One shaft carries a push spreader's two wheels and takes power from one of them to a gear. Positions are in mm from the middle, right positive.

- Frame bushes, 16.5 mm bore, at ±166.
- Wheel hubs, 16.3 mm bore, from 212 to 279 on both sides, wheel centres at ±258.
- The left hub is locked by an M6 bolt across it at -220. The right wheel turns freely and is kept on by a 3 mm washer and a 4 mm split pin.
- A gear, 16.1 mm bore, is locked at +6 by a 3 mm spring pin, which must grip in this part.
- Full load: 215 N at each wheel, with kerbs and ruts on top.
- The whole machine is to stay light; it works in wet grass and salt.
- 30,000 a year.

The bores call for a 16 mm outside diameter; what is left to settle is how much of it to fill. Each wheel pushes up 92 mm outside its bush, which makes 19.8 N·m all along the middle. In 16 x 3 mm tube the gear's pin hole leaves about 249 mm³ of section modulus, so the stress is 80 MPa. In S355 that leaves a factor of 4.4 for kerbs. Solid bar would weigh 0.9 kg against 0.55.

The tube is sawn to 570 mm. It ends flush with the left hub and runs 7 mm past the split pin's centre on the right, to leave metal beyond that hole. Three cross holes are drilled in one jig: 6.6 mm for the wheel bolt, 3 mm for the spring pin's tight grip, and 4 mm at 284.2, just outside the washer. Zinc plating follows.

The part in CadQuery (millimetres):

```python
"""Axle."""

import cadquery as cq

M6_HOLE = 6.6
PLAY = 0.2
TRACK = 516
HUB_OUT = 21
HUB_BOLT = 38
AXLE_D = 16
AXLE_WALL = 3
AXLE_WASHER_T, SPLIT_PIN_D = 3, 4
HUB_END = TRACK / 2 + HUB_OUT
SPLIT_PIN_Y = HUB_END + AXLE_WASHER_T + SPLIT_PIN_D / 2 + PLAY
AXLE_ENDS = (-HUB_END, SPLIT_PIN_Y + 7)
DRIVE_PIN = 3
GEAR_PIN_Y = 6


def straight(d, wall, start, end):
    """A length of tube along Z."""
    return (
        cq.Workplane("XY", origin=(0, 0, start))
        .circle(d / 2)
        .circle(d / 2 - wall)
        .extrude(end - start)
    )


AXLE_HOLES = [(M6_HOLE, HUB_BOLT - TRACK / 2), (DRIVE_PIN, GEAR_PIN_Y), (SPLIT_PIN_D, SPLIT_PIN_Y)]

axle = straight(AXLE_D, AXLE_WALL, *AXLE_ENDS)
for d, z in AXLE_HOLES:
    axle = axle.cut(
        cq.Workplane("YZ", origin=(0, 0, z)).circle(d / 2).extrude(AXLE_D, both=True)
    )

result = axle
```
